- Large gear of a robot's tool-turning drive; cables pass through its middle.
- Datum: the flange of a reducer's hollow input, which the gear sits on. That flange has a centring rim 6 mm high and just under 85 mm across, and six M6 threads on a 104 mm circle.
- On the rim lies a ball bearing, 65 x 85 x 10 mm. Its outer ring turns with the gear and must not creep.
- Pinion: module 2, 35 teeth, 20° pressure angle, 115 mm between centres.
- The housing is 180 mm across inside, with 30 mm of height above the flange.
- Peak torque 82 N m, reversing; about 1,600 rpm; grease.
- Three hundred are needed each year.

The centres and the pinion give 2 × 115 / 2 − 35 = 80 teeth, and a tip diameter of 164 mm inside the 180 mm housing. The bore's contents set the width: 6 mm of rim and 10 mm of bearing make 16 mm, so the bearing ends flush. At the peak the teeth carry 82 / 0.08 = 1.0 kN, about 75 MPa over that width.

The blank is turned, drilled and hobbed in 16MnCr5, then case-hardened for wear under constant reversing. The bore is ground last, to 84.98 mm. That is 0.02 mm tight on the bearing's outer ring, which turns under load and would creep in a loose seat.

Six plain holes of 6.6 mm take the screws and leave about 6 mm of metal to the bore. At this size the disc stays solid.

The model, in CadQuery:

```python
"""Wrist gear."""

import math
import cadquery as cq

LEAD = 1
CLEARANCE = {3: 3.4, 4: 4.5, 5: 5.5, 6: 6.6, 8: 9, 10: 11, 12: 13.5, 16: 17.5, 20: 22}
module, wheel, face = 2, 80, 16
bearing, pcd, bolt = (65, 85, 10), 104, 6  # bearing 61813
BACKLASH = 0.15
WHEEL_PRESS = 0.02


def polar(radius, degrees):
    return radius * math.cos(math.radians(degrees)), radius * math.sin(math.radians(degrees))


def spur_outline(module, teeth):
    """Involute teeth of 20 degrees with a gap on +x, as a hob leaves them."""
    pitch, angle = module * teeth / 2, math.radians(20)
    base, root, tip = pitch * math.cos(angle), pitch - 1.25 * module, pitch + module
    involute = lambda a: math.tan(a) - a
    gap = lambda r: math.degrees((math.pi * module + 2 * BACKLASH) / 4 / pitch - involute(angle) + involute(math.acos(min(base / r, 1))))
    foot = root + 0.38 * module
    radii = [foot + (tip - foot) * k / 4 for k in range(5)]
    floor = gap(foot) - math.degrees(0.38 * module / root)
    edges = []
    for k in range(teeth):
        at = lambda r, a: cq.Vector(*polar(r, 360 * k / teeth + a))
        rise, fall = [at(r, gap(r)) for r in radii], [at(r, 360 / teeth - gap(r)) for r in radii]
        floors = at(root, -floor), at(root, floor), at(root, 360 / teeth - floor)
        edges += [
            cq.Edge.makeLine(floors[0], floors[1]),
            cq.Edge.makeTangentArc(floors[1], floors[1] - floors[0], rise[0]),
            cq.Edge.makeSpline(rise),
            cq.Edge.makeThreePointArc(rise[-1], at(tip, 180 / teeth), fall[-1]),
            cq.Edge.makeSpline(fall),
            cq.Edge.makeTangentArc(floors[2], at(1, 360 / teeth - 90), fall[0]),
        ]
    return cq.Wire.assembleEdges(edges)


def wheel_bore(bearing):
    """M6, tight on the bearing's outer ring, which turns under its load."""
    return bearing[1] - WHEEL_PRESS


blank = (
    cq.Workplane("XY")
    .circle(module * (wheel + 2) / 2)
    .circle(wheel_bore(bearing) / 2)
    .extrude(face)
    .faces("|Z")
    .edges()
    .chamfer(LEAD)
)

teeth = cq.Workplane("XY").add(spur_outline(module, wheel)).toPending().extrude(face)

holes = (
    cq.Workplane("XY")
    .polarArray(pcd / 2, 30, 360, 6)
    .circle(CLEARANCE[bolt] / 2)
    .extrude(face)
)

result = blank.intersect(teeth).cut(holes)
```
